A diesel engine's air cleaner sits high above its flywheel housing. Design the bracket that joins the two.

- Heights are from the crankshaft's axis, distances forward from the housing's rear face, both in mm.
- The housing has a flat pad at height 230, 120 wide, from 38 to 102 forward. It has two M8 threads 72 apart, at 70 forward.
- The cleaner's foot is at height 496, 100 wide and 50 long. Its two M8 threads, also 72 apart, are at 12 forward and are bolted from below.
- Each lower bolt also holds a cable clip.
- The engine's lifting eye has screw heads that begin at 121 forward. Stay behind them.
- The cleaner weighs 2.4 kg. The engine runs at 1,500 rpm on rubber mounts, and the bracket shakes with it.
- Build rate: 400 a year.

The cleaner's bolts lie 58 mm further back than the housing's, and 266 mm higher. A C-shaped bracket spans that: a foot on the pad, an upright, and a shelf that returns over the foot. It is laser-cut from 6.35 mm S235, folded twice and powder coated.

The upright stands at the front, with its face at 117 mm, 4 mm short of the lifting eye's screws. The C is thus open toward the rear, where a spanner reaches all four bolts. The foot's bend begins at the pad's edge, so the flat part bears fully.

Weight alone hardly loads it. With 24 N acting 102 mm from the upright, and a section modulus of 112 x 6.35² / 6 = 753 mm³, the stress is about 3 MPa. The thick plate is there for stiffness, which grows with the cube of thickness. How far the cleaner sways on the running engine is still to be tested.

The width of 112 mm covers the cleaner's foot and stays within the pad. All four holes are 9 mm.

The model, in CadQuery:

```python
"""Cleaner bracket."""

import cadquery as cq

HEAVY = 6.35
HEAVY_BEND = 9
CLEAR = {3: 3.4, 4: 4.5, 5: 5.5, 6: 6.6, 8: 9, 10: 11, 12: 13.5}
BLOCK_Y = (125, 675)
CLEANER_AT = (12, 600)
CLEANER_FOOT = 104
CLEANER_BOLT = 36
PAD_Y = 70
PAD_Z = 230
BOTH = (-1, 1)


def drill(d, spots, start, end):
    return cq.Workplane("XY", origin=(0, 0, start)).pushPoints(spots).circle(d / 2).extrude(end - start)


top, web = CLEANER_AT[1] - CLEANER_FOOT, BLOCK_Y[0] - 8

result = (
    cq.Workplane("YZ")
    .polyline([
        (PAD_Y - 22, PAD_Z),
        (web, PAD_Z),
        (web, top),
        (CLEANER_AT[0] - 28, top),
        (CLEANER_AT[0] - 28, top - HEAVY),
        (web - HEAVY, top - HEAVY),
        (web - HEAVY, PAD_Z + HEAVY),
        (PAD_Y - 22, PAD_Z + HEAVY),
    ])
    .close()
    .extrude(56, both=True)
    .edges("|X").filter(lambda e: abs(e.Center().y - (web - HEAVY)) < 0.01).fillet(HEAVY_BEND)
    .edges("|X and >Y").fillet(HEAVY_BEND + HEAVY)
    .cut(drill(CLEAR[8], [(s * CLEANER_BOLT, PAD_Y) for s in BOTH], PAD_Z, PAD_Z + HEAVY))
    .cut(drill(CLEAR[8], [(s * CLEANER_BOLT, CLEANER_AT[0]) for s in BOTH], top - HEAVY, top))
)
```
